- Job: stop a breaker's spring-driven shaft at two points of each turn, until a pawl is lifted.
- Shaft: 20 mm, turning clockwise. Datum: the part's rear face; distances run forwards. Angles run anticlockwise from right.
- Close pawl: 6 mm thick, 2.7 to 8.7 mm from the datum. It catches at 180° after 190° of turn.
- Trip pawl: 6 mm thick, 10.7 to 16.7 mm from the datum. It catches at −20° after 320° of turn.
- Both noses reach in to 28.5 mm from the axis and bear at about 31.
- The next part on the shaft starts 29.2 mm from the datum.
- Load: a hand that keeps winding against the latch puts 220 N m on the part.
- Life: 10,000 operations, lightly greased.
- Quantity: 600 a year.

Two pawls in two planes need two teeth, one behind the other. At rest their faces stand at 10° and 300°, which brings them to the pawls after 190° and 320°.

The wheel is turned from 16MnCr5, with a 28 mm root radius and teeth out to 34 mm. One tooth is milled from each side. A 2 mm groove between them gives the cutter its run-out and keeps each pawl off the other's tooth.

At 31 mm, 220 N m presses a tooth with 7.1 kN, so the teeth are case hardened. The hub is left soft and tough for its cross pin. That pin is 8 mm: each shear face carries 220/0.02 = 11 kN, or 220 MPa. A 5 mm pin would see 560 MPa, more than a coiled pin bears. The hub ends at 29.2 mm, against the next part.

The model, in CadQuery:

```python
"""Latch wheel. One tooth for the close pawl, and in front of it one for the trip pawl; a groove with round corners parts them."""

from math import cos, radians, sin
import cadquery as cq


def polar(centre, radius, angle):
    return (centre[0] + radius * cos(radians(angle)), centre[1] + radius * sin(radians(angle)))


ZERO = (0, 0)
SHAFT_D = 20
HUB_D = 32
LEVER_T = 12
OUTER_Y = 116.7
CHARGED, CLOSED = 190, 320  # turn of the cam shaft at the close pawl and at the trip pawl
LIMIT_CAM_Y = 87.5
LATCH_PIN_Z = 22.2
STOUT_PIN = 8
LATCH_ROOT = 28
LATCH_TIP = 34
TRIP_ANGLE = -20
TRIP_PAWL_Y = 106

LATCH_STEP, LATCH_FACE = OUTER_Y - TRIP_PAWL_Y - 1, OUTER_Y - LIMIT_CAM_Y - LEVER_T
LATCH_RELIEF = (53, 2, 0.5)  # across its floor, wide, corner radius


def toothed_disc(face, z0, z1):
    """A disc with one tooth, its two hollow corners rounded."""
    plane = cq.Workplane("XY", origin=(0, 0, z0))
    tooth = (
        plane.polyline([
            ZERO,
            polar(ZERO, LATCH_TIP, face),
            polar(ZERO, LATCH_TIP, face + 9),
            polar(ZERO, LATCH_ROOT - 1, face + 21),
        ])
        .close()
        .extrude(z1 - z0)
    )
    # the tooth's back runs into the disc some 19 degrees behind its face
    front, back = (
        cq.selectors.NearestToPointSelector((*polar(ZERO, LATCH_ROOT, angle), (z0 + z1) / 2))
        for angle in (face, face + 19)
    )
    return (
        plane.circle(LATCH_ROOT)
        .extrude(z1 - z0)
        .union(tooth)
        .edges("|Z")
        .edges(front + back)
        .fillet(2.5)
    )


floor, width, corner = LATCH_RELIEF
wheel = toothed_disc(180 + CHARGED, 0, LATCH_STEP).union(
    toothed_disc(TRIP_ANGLE + CLOSED, LATCH_STEP, LATCH_FACE)
)

groove = (
    cq.Workplane("XY", origin=(0, 0, LATCH_STEP - width / 2))
    .circle(LATCH_TIP + width)
    .circle(floor / 2)
    .extrude(width)
    .edges("%CIRCLE")
    .edges(cq.selectors.RadiusNthSelector(0))
    .fillet(corner)
)

# A hub for a cross pin; its foot is eased for the hardening.
hub = (
    cq.Workplane("XZ", origin=(0, 0, LATCH_FACE))
    .polyline([ZERO, (HUB_D / 2 + 0.6, 0), (HUB_D / 2, 0.6), (HUB_D / 2, LEVER_T), (0, LEVER_T)])
    .close()
    .revolve(360, (0, 0, 0), (0, 1, 0))
)

shaft = cq.Workplane("XY", origin=(0, 0, -1)).circle(SHAFT_D / 2).extrude(LATCH_FACE + LEVER_T + 2)
pin = cq.Workplane("XZ", origin=(0, 0, LATCH_PIN_Z)).circle(STOUT_PIN / 2).extrude(30, both=True)

result = wheel.cut(groove).union(hub).cut(shaft).cut(pin)
```
